We need the seal for the top and bottom edges of a wet blasting cabinet's door; 100 a year, two per door.

It lies in a groove on the door pan's inner face. The groove is 28 mm wide and 856 mm long between the pan's side flanges. Its outer wall is the pan's own flange, 20 mm deep, with a 2 mm radius in the fold. Its inner wall is 15 mm high. At each corner it must close against an upright seal in a groove of the same width.

A steel rim with a 3 mm edge presses into the seal, somewhere between 14 and 19 mm from the groove's outer wall. Along the door's bottom edge the rim has two gaps, each 72 mm wide, for the rails and wheels of a cart; there nothing presses on the seal, and a rubber skirt inside the door screens the opening. With the door latched, the edge stands 14 mm from the pan's face. A slammed door is stopped at 12 mm. The squeeze should stay between 25 and 40%.

Water, mist and glass beads reach it from inside.

The squeeze sets the thickness. At 20 mm the latched rim presses the seal by 6 mm, or 30%, and a slammed door by 8 mm, or 40%. A thicker strip would go over the limit at every slam, and one under 18.7 mm would fall below 25% when latched.

I use soft EPDM sponge, which stands water and follows a narrow edge without much force on the latches. It is bought as extruded strip and cut to length, so 100 a year need no mould.

The section fills the groove's 28 mm, which leaves at least 9 mm of sponge on either side of the rim. The lower outer corner has a 2 mm bevel. Without it the strip would ride up on the radius of the pan's fold.

Both ends are mitred at 45 degrees, from 856 mm at the outer edge to 800 at the inner, so that the corners close over the full width.

The model, in build123d:

```python
"""Door end seal."""

from build123d import *

SHEET = 2  # the door pan's sheet, and the inside radius of its folds
DOOR_W = 860
SEAL_W, SEAL_T = 28, 20
SEAL_SECTION = ((SHEET, 0), (SEAL_W, 0), (SEAL_W, SEAL_T), (0, SEAL_T), (0, SHEET))
SEAL_OUT_W = DOOR_W - 2 * SHEET


def outline(*points):
    """A closed outline through the points; a third number rounds that corner."""
    face = Face(Wire.make_polygon([(*p[:2], 0) for p in points]))
    face = face if face.normal_at().Z > 0 else Face(Wire.make_polygon([(*p[:2], 0) for p in points[::-1]]))
    for x, y, radius in [p for p in points if len(p) == 3]:
        face = face.fillet_2d(radius, face.vertices().sort_by_distance((x, y, 0))[:1])
    return Sketch([face])


length = SEAL_OUT_W

with BuildPart() as part:
    extrude(Plane.YZ * outline(*SEAL_SECTION), length / 2, both=True)
    extrude(outline((-length / 2, 0), (length / 2, 0), (0, length / 2)), SEAL_T, mode=Mode.INTERSECT)

result = part.part
```
